Datum: centre of the contact face; x across, y with the airflow, z up.

- Job: pass 95 W from a 30 × 30 mm processor lid into three heat pipes, and 160 N of clamping force onto the lid.
- Pipes: 6 mm copper, bent to a U before fitting. Straights at y = −6.3, 1.5 and 9.3, 30 mm long, pressed to a D and flush with the face, the round side's axis at z = 2. Bend radius 12 mm; legs upright at x = ±27.
- Two brackets, 1.5 mm thick: undersides at z = 3.5, M3 threads at (±12.5, ±20.5). They run on outward past x = ±21.
- Shroud: 67 mm wide inside; M2 screws at y = −10.5 and 13.5, z = 7.5. Front flanges: inner face y = −14, lower edge z = 5.5. At x = ±25 their collars for the fan screws reach in to y = −12.9 and down to z = 9; the screws' tips reach y = −12.
- Fins: lowest plate at z = 14.5; no air may pass beneath.
- Fan: rear face y = −15, underside z = 6.
- 30,000 a year.

Every pipe runs along x, so one section along x suits an extrusion. 6061 aluminium conducts better than a casting alloy, and nickel plating lets it take solder.

Three grooves, 6.2 mm wide, are open below so that the bent pipes enter from there, with 0.1 mm a side for solder. Slots 6.4 mm wide let the legs through. They start at x = ±15, the lid's edge.

Ledges 3.5 mm thick, out to y = ±25, carry the brackets. Countersunk holes keep the screw heads 0.3 mm inside the face. Beyond x = ±21 the underside is milled up to z = 5.3, which clears the brackets by 0.3 mm.

The body is 9.5 mm thick, leaving 4.4 mm over the grooves for stiffness. A 2 mm wall rises at the rear to z = 14.5, so the fins rest on it and air can't pass under them. In front, a nose 5.2 mm high nearly closes the slit below the fan over the middle 42 mm. The width of 66.8 mm leaves the shroud 0.1 mm a side.

The model, in FreeCAD:

```python
"""Base."""

import FreeCAD as App
import Part
from FreeCAD import Vector

CONTACT_Z = 10.5
STRAP_Z = 15.5
SHEET = 1
SHROUD_W = 69
SIDE_SCREW_Y = (-10.5, 13.5)
SIDE_SCREW_Z = 18
PIPE_D = 6
PIPE_PITCH = 7.8
PIPE_FLAT = 30  # straight across the whole lid; the bends begin beyond it
PIPE_R = 12  # two diameters, tighter than the usual three: the legs must stand upright under the lowest fin
PIPE_Z = 2
SOLDER = 0.1  # the gap round a pipe in its groove; the solder fills the D's corners too, flush with the face
GROOVE_W, LEG_X = PIPE_D + 2 * SOLDER, PIPE_FLAT / 2 + PIPE_R
PIPE_SHIFT = sum(SIDE_SCREW_Y) / 2  # the legs rise between the shroud's screws
PIPE_Y = [PIPE_SHIFT + k * PIPE_PITCH for k in (-1, 0, 1)]
FIN_Z = 25
STRAP_T = 1.5
STRAP_SCREW_X = 12.5
STRAP_SCREW_Y = 20.5
BASE_W, BASE_H = SHROUD_W - 2 * SHEET - 0.2, 9.5  # thick, to stay flat under the springs; it hides the pipes' bends from the fan's side
BASE_FRONT, BASE_HALF, BASE_CHAMFER, BASE_R = -13.2, 16, 2, 0.4
NOSE_H = 5.2  # closes the slit under the fan
LEDGE_Y, LEDGE_H = 25, STRAP_Z - STRAP_T - CONTACT_Z
BAFFLE_T, BAFFLE_H = 2, FIN_Z - CONTACT_Z  # the fins sit on it, and no air passes under them
PAD_W, REBATE = 42, STRAP_Z - CONTACT_Z + 0.3
SLOT_W = 6.4  # the slots that the legs rise through, clear of the lid
SLOT_X = (PIPE_FLAT + SLOT_W) / 2
STRAP_HOLE, STRAP_SINK, STRAP_SUNK = 3.4, 6.3, 0.3  # countersunk screws centre the brackets; their heads lie under the contact face
SIDE_THREAD, SIDE_THREAD_L, SIDE_DRILL, SIDE_DRILL_L = 2, 3.6, 1.6, 4.3


def slot(a, b, width, depth):
    """A slot with its end arcs centred on a and b, extruded by the vector depth."""
    along = (b - a).normalize() * (width / 2)
    across = along.cross(depth).normalize() * (width / 2)
    outline = [
        Part.LineSegment(a + across, b + across),
        Part.Arc(b + across, b + along, b - across),
        Part.LineSegment(b - across, a - across),
        Part.Arc(a - across, a - along, a + across),
    ]
    return Part.Face(Part.Wire([curve.toShape() for curve in outline])).extrude(depth)


def grooves():
    """Three U grooves (y, z), open to the pipes' full width."""
    return [
        slot(Vector(-BASE_W / 2, y, PIPE_Z - PIPE_D), Vector(-BASE_W / 2, y, PIPE_Z), GROOVE_W, Vector(BASE_W, 0, 0))
        for y in PIPE_Y
    ]


def base_body():
    """The extruded section (y, z)."""
    baffle = BASE_HALF - BAFFLE_T
    top = [(LEDGE_Y, LEDGE_H), (BASE_HALF, LEDGE_H), (BASE_HALF, BAFFLE_H), (baffle, BAFFLE_H), (baffle, BASE_H), (BASE_FRONT + BASE_CHAMFER, BASE_H),
           (BASE_FRONT, BASE_H - BASE_CHAMFER), (BASE_FRONT, NOSE_H), (-BASE_HALF, NOSE_H), (-BASE_HALF, LEDGE_H), (-LEDGE_Y, LEDGE_H)]
    section = [(-LEDGE_Y, 0), (LEDGE_Y, 0), *top, (-LEDGE_Y, 0)]
    wire = Part.makePolygon([Vector(-BASE_W / 2, y, z) for y, z in section])
    body = Part.Face(wire).extrude(Vector(BASE_W, 0, 0))
    edges = [e for e in body.Edges if e.BoundBox.XLength > 1 and e.BoundBox.ZMin > BASE_R]
    return body.makeFillet(BASE_R, edges).cut(grooves())


rebates = [
    Part.makeBox(BASE_W - PAD_W, BASE_W, REBATE, Vector((side * BASE_W - BASE_W + PAD_W) / 2, -BASE_W / 2, 0))
    for side in (-1, 1)
]
slots = [
    slot(Vector(side * SLOT_X, y, 0), Vector(side * LEG_X, y, 0), SLOT_W, Vector(0, 0, BASE_H))
    for side in (-1, 1)
    for y in PIPE_Y
]
base = base_body().cut(rebates).cut(slots)

sink_r = STRAP_SINK / 2 + STRAP_SUNK
for x in (-STRAP_SCREW_X, STRAP_SCREW_X):
    for y in (-STRAP_SCREW_Y, STRAP_SCREW_Y):
        hole = Part.makeCylinder(STRAP_HOLE / 2, BASE_H, Vector(x, y, 0))
        sink = Part.makeCone(sink_r, 0, sink_r, Vector(x, y, 0))
        base = base.cut(hole.fuse(sink))

for side in (-1, 1):
    for diameter, depth in ((SIDE_THREAD, SIDE_THREAD_L), (SIDE_DRILL, SIDE_DRILL_L)):
        for y in SIDE_SCREW_Y:
            start = Vector(side * BASE_W / 2, y, SIDE_SCREW_Z - CONTACT_Z)
            base = base.cut(Part.makeCylinder(diameter / 2, depth, start, Vector(-side, 0, 0)))

result = base.removeSplitter()
Part.show(result)
```
